A drone's front left landing leg, a round tube, has to be held to the flat underside of its frame. The datum is the point where the leg's axis meets that underside.

- The leg is 28 mm across. Going down, it leans 23° forward and 9.5° outboard.
- Its end lies 15 mm below the datum, measured along the axis. An M5 bolt crosses it sideways, 26 mm further down.
- The frame has three M5 threads: 33 mm aft and 6 outboard; 13 aft and 32 inboard; 24 forward and 26 inboard.
- The underside ends close to the leg: its straight edge runs through the points 7 mm outboard and 14 mm forward of the datum.
- Worst landing: 1.6 kN upward, with 95 N m of bending at the underside.
- The leg must be replaceable together with this part, from below.
- Mud, farm chemicals and hosing.
- Needed: 15,000 a year.

All three frame threads lie to one side of the leg, so the bending has to travel sideways into the flange. That makes ribs worth more than thick walls. Two of them, 3 to 4 mm thick, run from the barrel to points between neighbouring screws.

I die-cast the part in A380 and draw it along the leg, not square to the frame. The deep bore then needs no slide, and the flange simply lies aslant in the die. It is 5.5 mm thick. Bare A380 would corrode in farm chemicals, so the casting is painted.

The barrel holds 40 mm of leg. Its bore is machined to 28.25 mm, which leaves room for glue round the 28 mm tube, and a 3 mm web stops the tube's end. A chamfer at the mouth leads the tube in. The cross bolt backs up the bond through a 5.5 mm hole. The screw holes are drilled square to the frame's underside in a jig, since they do not point along the draw.

The hollow above the web reaches 9 mm past the frame's edge, so it is an open cup; without a drain it would keep mud and farm chemicals about 9 mm deep at its middle. A 5.5 mm hole through the barrel's wall between the two ribs empties it. The web leans with the leg, and its lowest corner lies behind a rib, so the hole cuts 0.5 mm into the web to drain that corner too. Taken as a plain ring, the barrel sees 37 MPa there in the worst landing, and so about 110 MPa at the hole's edge; A380 yields at about 160.

The model, in CadQuery:

```python
"""Front left socket. The origin is the leg's upper end, on its axis and 15 mm below the brief's datum; z runs down the leg, x aft and y outboard."""

import math
import cadquery as cq

FRAME_HEIGHT, FRAME_SLOPE = 433, 10.5
DRAFT = 1
FRONT_TRAY = (-74, 6)  # floor and rim
SKID_D = 28
SKID_TRACK = 424
SKID_LEAN = 9
SKID_PATH = [(-340, 270), (-379, 96), (-340, 0), (-230, 0), (-160, 72), (112, 72), (184, 0), (306, 0), (346, 101), (246, 366)]
SOCKET_D, SOCKET_BORE, SOCKET_DEPTH, SOCKET_FLANGE, SOCKET_RIB, SOCKET_BOLT = 35, 28.25, 40, 5.5, 4, 26  # the bore leaves room for glue
SOCKET_FEED = (18, 7)  # offset and diameter of the rib that leads the melt to the flange
FRONT_SOCKET_SCREWS = [(-323, -173), (-343, -135), (-380, -141)]
FRONT_SOCKET_DRAIN = (10, 17, -5.25)  # where its drill starts: aft, inboard and down the leg; it passes between the ribs and 0.5 mm into the web
SIDE = -1
SCREW_D = 5.5


def slope(angle):
    return math.tan(math.radians(angle))


def point(place, xyz):
    return cq.Vector(*(place * cq.Location(xyz)).toTuple()[0])


FRAME = cq.Location((0, 0, FRAME_HEIGHT), (0, 1, 0), -FRAME_SLOPE)
HOOP = FRAME.inverse * cq.Location((0, SIDE * SKID_TRACK / 2, SKID_D / 2), (1, 0, 0), 90 + SIDE * SKID_LEAN)

# In the frame: the end of a leg, with z running down it.
top, knee = (point(HOOP, (x, y, 0)) for x, y in SKID_PATH[:2])
hoop_up = point(HOOP, (0, 0, 1)) - point(HOOP, (0, 0, 0))
leg_top = cq.Location(cq.Plane(top, hoop_up.cross(knee - top), knee - top))

# The frame's underside, seen from a leg's socket.
floor = leg_top.inverse * cq.Location((0, 0, FRONT_TRAY[0]))
floor_plane = cq.Plane(floor)

# The flange, around the screws and the leg
spots = [point(floor, (x, y, -SOCKET_FLANGE)) for x, y in FRONT_SOCKET_SCREWS]
xs = [p.x + s * 7.5 for p in spots for s in (-1, 1)] + [-21, 21]
ys = [p.y + s * 7.5 for p in spots for s in (-1, 1)] + [-21, 21]
outline = cq.Sketch().rect(max(xs) - min(xs), max(ys) - min(ys)).vertices().fillet(9)
part = (
    cq.Workplane("XY", origin=((min(xs) + max(xs)) / 2, (min(ys) + max(ys)) / 2, -45))
    .placeSketch(outline)
    .extrude(65, taper=0.55)
    .intersect(
        cq.Workplane(floor_plane)
        .workplane(offset=-SOCKET_FLANGE)
        .moveTo(*FRONT_SOCKET_SCREWS[1])
        .rect(400, 400)
        .extrude(150)
    )
)

# Ribs between its screws lead a leg's bending into the flange.
for a, b in zip(spots, spots[1:]):
    toe = (a + b) * 0.5
    reach, bearing = math.hypot(toe.x, toe.y) + 4, math.degrees(math.atan2(toe.y, toe.x))
    web = cq.Workplane("XY", origin=(0, 0, -40)).rect(200, SOCKET_RIB + 1).extrude(SOCKET_BOLT + 40, taper=DRAFT)
    rib = (
        cq.Workplane("XZ")
        .polyline([(0, -40), (reach, -40), (reach, toe.z - 3), (SOCKET_D / 2 - 1, SOCKET_BOLT - 6), (0, SOCKET_BOLT - 6)])
        .close()
        .extrude(5, both=True)
        .intersect(web)
    )
    part = part.union(rib.rotate((0, 0, 0), (0, 0, 1), bearing))

# The tube and its feed rib, trimmed to the frame's underside
tube = cq.Workplane("XY", origin=(0, 0, -30)).circle((SOCKET_D + 1.5) / 2).extrude(SOCKET_DEPTH + 30, taper=0.6)
feed = cq.Workplane("XY", origin=(SOCKET_FEED[0], 0, -30)).circle(SOCKET_FEED[1] / 2).extrude(SOCKET_DEPTH + 30, taper=0.55)
above = cq.Workplane(floor_plane).moveTo(*FRONT_SOCKET_SCREWS[1]).rect(400, 400).extrude(150)
part = part.union(tube).union(feed).cut(above)

# The recess above the web, and the leg's bore with its chamfered mouth
recess = cq.Workplane("XY", origin=(0, 0, -30)).circle((SKID_D + 1) / 2).extrude(27, taper=DRAFT)
bore = (
    cq.Workplane("XZ")
    .polyline([
        (0, 0),
        (SOCKET_BORE / 2, 0),
        (SOCKET_BORE / 2, SOCKET_DEPTH - 0.8),
        (SOCKET_BORE / 2 + 0.8, SOCKET_DEPTH),
        (0, SOCKET_DEPTH),
    ])
    .close()
    .revolve(360, (0, 0, 0), (0, 1, 0))
)
part = part.cut(recess).cut(bore)

# Holes for the cross bolt and the flange's screws
bolt = cq.Workplane("XZ", origin=(0, 0, SOCKET_BOLT)).circle(SCREW_D / 2).extrude(SOCKET_D / 2 + 2, both=True)
screws = cq.Workplane(floor_plane).pushPoints(FRONT_SOCKET_SCREWS).circle(SCREW_D / 2).extrude(-(SOCKET_FLANGE + 0.5))
part = part.cut(bolt).cut(screws)

# The drain, with its drill's point
aft, inboard, down = FRONT_SOCKET_DRAIN
along = cq.Vector(-aft, -SIDE * inboard, 0)
drain = (
    cq.Workplane(cq.Plane((aft, SIDE * inboard, down), (0, 0, 1), cq.Vector(0, 0, 1).cross(along)))
    .polyline([(0, 0), (SCREW_D / 2, 0), (SCREW_D / 2, 7), (0, 7 + SCREW_D / 2 / slope(59))])
    .close()
    .revolve(360, (0, 0, 0), (0, 1, 0))
)

result = part.cut(drain)
```
